A vertical pump hangs in a bath of HF or HCl at 15 to 40 °C. Its 10 mm stainless shaft must be kept dry by a sleeve that turns with it at up to 3400 rpm. Heights count up from the face of the impeller's hub.
- Impeller: PVDF, hub 18 mm, with a centring recess 14 mm wide and 1.5 mm deep. No liquid may enter at this joint.
- Pump cover: an 18 mm bore from 1 to 23 mm, where the sleeve should throttle the leakage. The cover sits on a welded column and may stand slightly off centre.
- Liquid can reach 152 mm.
- A V-ring for a 16 mm shaft sits on the sleeve from 153.5 to 158 mm.
- Coupling: a recess of 16.5 mm from 158 mm up to its roof at 163 mm. The sleeve may not press on it when 25 K warmer.
- Two pumps a bench, 40 sleeves a year.

The shaft stays dry only if the sleeve is closed at the impeller and ends above the liquid. PVDF withstands both acids and welds to the PVDF impeller, which closes the lower joint. A 13.9 mm spigot, 1.2 mm long, centres it in the recess.

The sleeve is made from ground 16 mm rod, so the V-ring sits on the rod's own surface. The 10.2 mm bore slides over the shaft; at 163 mm it is 16 diameters long, so it is drilled from both ends.

The top stands at 162 mm, 10 mm above the liquid and 1 mm below the coupling's roof. Warming by 25 K takes about 162 x 25 x 0.00012 = 0.5 mm of that. The last 3 mm taper to 14 mm, to let the V-ring on.

In the cover's bore 1 mm stays free all round, for a column that isn't quite straight. Four grooves there, 2 mm wide and 1 mm deep, make a labyrinth against the leakage and leave 1.9 mm of wall.

The part in OpenSCAD (millimetres):

```openscad
// Shaft sleeve. Welded to the impeller by a fillet that is dressed flush with the 18 mm hub and at most 1 mm high, it shuts the shaft off from the bath up to the dry side of the V-ring.

$fn = 96;
eps = 0.1;

HUB_Z = -36;  // the coupling's foot; this and IMPELLER_Z count from the top of the pump's mounting plate, the sleeve itself from the face of the impeller's hub
IMPELLER_Z = -194;
SHAFT_D = 10;
SLEEVE_D = 16;
SLEEVE_ROOM_DEPTH = 5;  // in the coupling: the sleeve's top floats there, and grows 0.5 over 25 K
SLEEVE_GROWTH = 1;
PRESS_SEAT_Z = HUB_Z + SLEEVE_ROOM_DEPTH;
SLEEVE_REGISTER_D = 14;
SLEEVE_REGISTER_DEPTH = 1.5;

way = SHAFT_D + 0.2;
spigot = SLEEVE_REGISTER_D - 0.1;
foot = -SLEEVE_REGISTER_DEPTH + 0.3;
top = PRESS_SEAT_Z - SLEEVE_GROWTH - IMPELLER_Z;

function row(middle, pitch, count) =
    [for (k = [0 : count - 1]) middle + pitch * (k - (count - 1) / 2)];

// Revolves a closed profile of [diameter, z] about z.
module turn(profile) {
    rotate_extrude()
        polygon([for (p = profile) [p[0] / 2, p[1]]]);
}

module ring(outer, inner, z0, z1) {
    turn([[inner, z0], [outer, z0], [outer, z1], [inner, z1]]);
}

difference() {
    turn([
        [way, foot],
        [spigot, foot],
        [spigot, 0],
        [SLEEVE_D, 0],
        [SLEEVE_D, top - 3],
        [SLEEVE_D - 2, top],
        [way, top]
    ]);
    for (z = row(12, 5, 4))  // labyrinth
        ring(SLEEVE_D + 2 * eps, SLEEVE_D - 2, z - 1, z + 1);
}
```
